A toy robotic finger has a root segment made of two halves, and this is the half that the screw enters. Take the root axis as datum, with x toward the fingertip, y toward the finger's back and z outward from the middle plane: the other half brings locating pins of 2.45 mm, 3 mm long, at (1, 3) and (32, 4), and at (50, 0) a 4.5 mm pivot post that ends at z 6.3 and is bored for a 2.2 × 6.5 screw with a 4.2 mm head. On that post turns the next segment's neck, 12 mm thick and 6.5 mm in radius, from straight to 80° toward the palm. The root turns in a 4.3 mm notch of a cheek at z 12.7 to 15.2, and a plastic strap, 5 × 0.75 mm, enters from below the root and runs forward at y −5.6 with up to 19 N. Children handle it; 300,000 a year.

The shell must carry a pivot at each end and lead the strap between them. It is an ABS moulding with 1.6 mm walls, parted at the rim, so everything inside stands along the pull.

At the root, a 4 mm peg reaches into the notch. Half the strap's pull, 10 N at 1.35 mm, gives about 2 MPa in it.

At the far end the shell is cut back to z 6.3, which leaves 0.3 mm beside the neck. A cup there has a 1.5 mm floor between screw head and post, so 5 mm of the screw bites. The well's mouth is 6 mm wide and takes a plug that hides the screw.

The strap comes in over a curved wall of 8 mm radius, which keeps its bending strain near 4.5%. A 2.8 mm post at x 41 turns it toward the next segment, and two posts above it keep it from bowing when it pushes. A rib stops the next segment when straight.

The model, in CadQuery:

```python
"""Finger base screw shell.

Drawn with z outward from the middle plane, then mirrored about that plane: the finished half lies at negative z.
"""

import math
import cadquery as cq

WALL, DRAFT = 1.6, 1
PLAY = 0.3  # on the diameter of a running pin
DOWEL_D, DOWEL_L, DOWEL_BOSS = 2.4, 3, 4.5  # locate two half shells
SCREW_HEAD = 4.2
CLEAR_D = 2.4
CUP_D, CUP_FLOOR = 8.6, 1.5
PLUG_D = 6
PLUG_T = 1.6
BASE_L = 50
FINGER_HALF, KNUCKLE_HALF, NECK_HALF, NECK_R = 12, 13.5, 6, 6.5
FORK = NECK_HALF + PLAY
PEG_D, PEG_FROM, PEG_TO = 4, 12.6, 15.3
STRAP_W = 5
STRAP_T = 0.75
STRAP_BASE_Y = -5.6
GUIDE_D = 2.8
BASE_GUIDE = 9
SADDLE_X = 14
SADDLE_R = 8


def rect(x0, x1, y0, y1, r=0):
    return [(x0, y0, r), (x1, y0, r), (x1, y1, r), (x0, y1, r)]


def corners(points):
    """Each corner with the directions that lead into it and out of it, and its radius."""
    spots = [cq.Vector(p[0], p[1], 0) for p in points]
    for k, (spot, p) in enumerate(zip(spots, points)):
        following = spots[(k + 1) % len(spots)]
        yield spot, (spot - spots[k - 1]).normalized(), (following - spot).normalized(), p[2] if len(p) > 2 else 0


def inset(points, by):
    """A counterclockwise outline moved inward, with its corner radii adjusted."""
    moved = []
    for spot, a, b, r in corners(points):
        shift = cq.Vector(-a.y - b.y, a.x + b.x, 0) * (by / (1 + a.dot(b)))
        moved.append((spot.x + shift.x, spot.y + shift.y, r and max(r - by * math.copysign(1, a.cross(b).z), 0.1)))
    return moved


def outline(points, z):
    """The lines and arcs of an outline at height z."""
    turns, up = [], cq.Vector(0, 0, z)
    for spot, a, b, r in corners(points):
        half = a.getAngle(b) / 2
        reach = r * math.tan(half)
        middle = spot + (b - a).normalized() * (r / math.cos(half) - r) + up
        turns.append((spot - a * reach + up, middle, spot + b * reach + up, r))
    edges = []
    for (start, middle, end, r), following in zip(turns, turns[1:] + turns[:1]):
        if r:
            edges.append(cq.Edge.makeThreePointArc(start, middle, end))
        edges.append(cq.Edge.makeLine(end, following[0]))
    return cq.Wire.assembleEdges(edges)


def lofted(levels):
    """A solid through outlines at several heights [(z, outline), ...], with straight flanks."""
    return cq.Workplane(obj=cq.Solid.makeLoft([outline(points, z) for z, points in levels], True))


def lean(height, draft=DRAFT):
    return abs(height) * math.tan(math.radians(draft))


def pad(points, z0, z1, draft=DRAFT):
    """An outline drawn from z0 to z1, narrowing by its draft."""
    return lofted([(z0, points), (z1, inset(points, lean(z1 - z0, draft)))])


def post(at, d, z0, z1, draft=0):
    """A round post or hole from z0 to z1."""
    high = abs(z1 - z0)
    start, direction = cq.Vector(at[0], at[1], z0), cq.Vector(0, 0, z1 - z0)
    if draft:
        solid = cq.Solid.makeCone(d / 2, d / 2 - lean(high, draft), high, start, direction)
    else:
        solid = cq.Solid.makeCylinder(d / 2, high, start, direction)
    return cq.Workplane(obj=solid)


def room(levels, wall=WALL):
    """The hollow of a half shell that is open at its first level."""
    (z0, rim), *flanks, (z1, face) = levels
    return lofted([(z0, inset(rim, wall)), *((z - 0.3 * wall, inset(p, wall)) for z, p in flanks), (z1 - wall, inset(face, 0.55 * wall))])


def screw_cup(body, at, roof, fork, face):
    """The well of a screw and of the plug that hides it; its floor meets the post."""
    return (
        body.union(post(at, CUP_D, roof + 0.3, fork, DRAFT))
        .cut(post(at, PLUG_D, face + 2, face - PLUG_T))
        .cut(post(at, SCREW_HEAD + 0.7, face, fork + CUP_FLOOR, DRAFT))
        .cut(post(at, CLEAR_D, face, fork))
    )


def dowel(body, at, roof):
    """A boss down to the parting, with the socket for a pin."""
    return (
        body.union(post(at, DOWEL_BOSS, roof + 0.3, 0, 0.5))
        .cut(post(at, DOWEL_D, 0, DOWEL_L))
        .cut(post(at, DOWEL_D - 0.2, DOWEL_L, roof - 0.3, DRAFT))
    )


BASE_RIM = [(-9.5, -10.5, 9), (BASE_L + 9, -10.5, 9), (BASE_L + 9, 10.5, 4), (-9.5, 10.5, 9)]
BASE_LEVELS = [(0, BASE_RIM), (5, inset(BASE_RIM, 0.2)), (FINGER_HALF, [(-6.5, -6.5, 6), (BASE_L + 7.5, -6.5, 6), (BASE_L + 7.5, 6.5, 6.2), (-6.5, 6.5, 6)])]
BASE_DOWELS = [(1, 3), (32, 4)]
KNUCKLE = rect(BASE_L - 7.5, BASE_L + 7, -7, 7, 5.5)
ROOF = FINGER_HALF - WALL


def base_skin():
    peg = (
        cq.Workplane("XY", origin=(0, 0, PEG_FROM))
        .circle(PEG_D / 2)
        .extrude(PEG_TO - PEG_FROM)
        .faces(">Z")
        .edges()
        .fillet(0.5)
    )
    return (
        lofted(BASE_LEVELS)
        .union(pad(KNUCKLE, 9, KNUCKLE_HALF, 4))
        .cut(pad(inset(KNUCKLE, 1.8), KNUCKLE_HALF + 0.1, KNUCKLE_HALF - 0.7, 20))
        .union(post((0, 0), 11, 9, PEG_FROM, 5))
        .union(peg)
    )


def guide_at(x, run, side=-1):
    """The middle of a post that the strap runs on (-1), or that keeps it from bowing when it pushes (1)."""
    return x, run + side * (STRAP_T + GUIDE_D) / 2 + PLAY * (side > 0)


def guide_rib(at, levels):
    """Leads the strap's pull from a guide into the wall."""
    return pad(rect(at[0] - 0.65, at[0] + 0.65, -11, at[1]), ROOF + 0.3, 0.2, 0.6).intersect(room(levels, 0.8))


def saddle():
    """The curved wall over which the strap leaves the base."""
    centre = SADDLE_X, STRAP_BASE_Y - STRAP_T / 2 - SADDLE_R
    return (
        post(centre, 2 * SADDLE_R, ROOF + 0.3, 0, 0.6)
        .cut(post(centre, 2 * SADDLE_R - 3, 0, ROOF + 0.3, 0.6))
        .intersect(cq.Workplane("XY", origin=(0, -11, 0)).box(SADDLE_X + 2, 11, FINGER_HALF, centered=False))
        .intersect(room(BASE_LEVELS, 0.8))
    )


shell = (
    base_skin()
    .cut(room(BASE_LEVELS))
    .cut(pad([(BASE_L - 4.38, -13), (BASE_L + 13, -13), (BASE_L + 13, 13), (BASE_L + 5.5, 13), (BASE_L + 5.5, 0), (BASE_L - 6.5, 0)], 0, FORK))
    .cut(pad(rect(-12, SADDLE_X - SADDLE_R + 2, -13, -2), 0, STRAP_W / 2 + 0.5))  # the strap's way out
)
stop = pad(rect(BASE_L - NECK_R - 1.55, BASE_L - NECK_R + 0.08, 1.5, 11), ROOF + 0.3, 0, 0.6)
shell = shell.union(stop.intersect(room(BASE_LEVELS, 0.8)))  # stops the middle segment when straight
knuckle = guide_at(BASE_L - BASE_GUIDE, STRAP_BASE_Y)
for at in (knuckle, *(guide_at(x, STRAP_BASE_Y, 1) for x in (SADDLE_X + 3, knuckle[0] - 4))):
    shell = shell.union(post(at, GUIDE_D, ROOF + 0.3, 0, 0.6).intersect(room(BASE_LEVELS, 0.8)))
shell = shell.union(saddle()).union(guide_rib(knuckle, BASE_LEVELS))
for at in BASE_DOWELS:
    shell = dowel(shell, at, ROOF)
shell = screw_cup(shell, (BASE_L, 0), ROOF, FORK, KNUCKLE_HALF - 0.7)

result = shell.mirror("XY")
```
